A breaker with its isolator is hoisted onto a line pole on four slings. Two of them take hold at the isolator's front beam, where this part is needed. Positions count from the beam's upper rear corner.

- From that corner the beam's 3 mm steel lip runs 36 mm down, leaning 29 degrees from upright, so that its end is 17.5 mm further back.
- The slings' shackles need an 18 mm hole. The whole load is at most 180 kg. If only two slings in opposite corners are tight, each pulls up with 180 x 9.81/2 = 883 N.
- For delivery a flat operating lever lies across both points, 5.7 mm below the corner. Its centre line is 37.5 mm behind the corner, and it is up to 51 mm wide there.
- Outdoor use, in polluted air.
- Two per breaker, 1,200 a year.

Lifting eye and lever rest can be one flat plate, standing on edge behind the beam. It is laser-cut from 5 mm mild steel, welded to the lip and powder coated with the frame.

The front edge follows the lip's slope and meets it over 29 mm. A sling's 883 N act 26 mm behind the middle of that weld, which makes 23 N m. On a section of 5 x 29 mm this is 33 MPa, so plain S235 is enough.

The top edge is level, at the height where the lever has to lie, and runs about 60 mm back. That supports the lever over almost its whole width. The 18 mm eye sits under it with 8 mm of steel above and below. In shear, 883 N on two strips of 8 x 5 mm give 11 MPa.

The free corners are rounded, by 20 mm at the lower rear one, and tumbling takes the edges off for slings and hands.

CAD program (FreeCAD, mm):

```python
"""Beam lug. On the beam's rear lip. With its isolator the breaker is slung from these two and the roof's rear lugs, between which its centre of gravity lies.

The origin is the eye's centre, 36.5 behind the beam's upper rear corner and 22.7 below it; x points to the rear, and y up.
"""

from math import cos, radians, sin, tan
import FreeCAD as App
import Part
from FreeCAD import Vector


def polar(r, angle, at=(0, 0)):
    return (at[0] + r * cos(radians(angle)), at[1] + r * sin(radians(angle)))


def beside(at, angle, along, left):
    """The point so far along a direction, and so far to its left."""
    return polar(left, angle + 90, polar(along, angle, at))


SHEET = 3  # box, isolator frame, levers; also their inside bend radius
LUG_T = 5
LEAN = 29  # of the beam, the posts and the knives
BEAM_EDGE = (-493, 166)
BEAM_W = 84
BEAM_LIP = 36


def slope(up, out):
    """A place so far up the beam's slope, and so far out from it."""
    return beside(BEAM_EDGE, LEAN, up, out)


STOW_AT = (82, -382, 201)
BEAM_LUG_EYE, BEAM_LUG_END, BEAM_LUG_H = (-383, 184), -356, 34


def outline(corners):
    """A face through corners (x, y) or (x, y, radius)."""
    arcs, ends = [], []
    for before, here, after in zip([corners[-1], *corners], corners, [*corners[1:], corners[0]]):
        p = Vector(here[0], here[1], 0)
        if len(here) < 3:
            arcs.append(None)
            ends.append((p, p))
            continue
        a = (Vector(before[0], before[1], 0) - p).normalize()
        b = (Vector(after[0], after[1], 0) - p).normalize()
        half = a.getAngle(b) / 2
        start, end = p + a * (here[2] / tan(half)), p + b * (here[2] / tan(half))
        middle = p + (a + b).normalize() * (here[2] / sin(half) - here[2])
        arcs.append(Part.Arc(start, middle, end).toShape())
        ends.append((start, end))
    edges = []
    for arc, a, b in zip(arcs, ends, [*ends[1:], ends[0]]):
        if arc:
            edges.append(arc)
        if (a[1] - b[0]).Length > 1e-6:
            edges.append(Part.LineSegment(a[1], b[0]).toShape())
    return Part.Face(Part.Wire(edges))


def from_(origin, *points):
    """Places in the product, seen from a piece's own origin."""
    return [(p[0] - origin[0], p[1] - origin[1], *p[2:]) for p in points]


top = STOW_AT[2]
root = slope(BEAM_W, (top - slope(BEAM_W, 0)[1]) / cos(radians(LEAN)))
corners = [root, slope(BEAM_W, -BEAM_LIP), (BEAM_LUG_EYE[0] - 8, top - BEAM_LUG_H, 10), (BEAM_LUG_END, top - BEAM_LUG_H, 20), (BEAM_LUG_END, top, SHEET)]
lug = outline(from_(BEAM_LUG_EYE, *corners)).extrude(Vector(0, 0, LUG_T))
lug = lug.cut(Part.makeCylinder(18 / 2, LUG_T + 2, Vector(0, 0, -1)))

result = lug
Part.show(result)
```
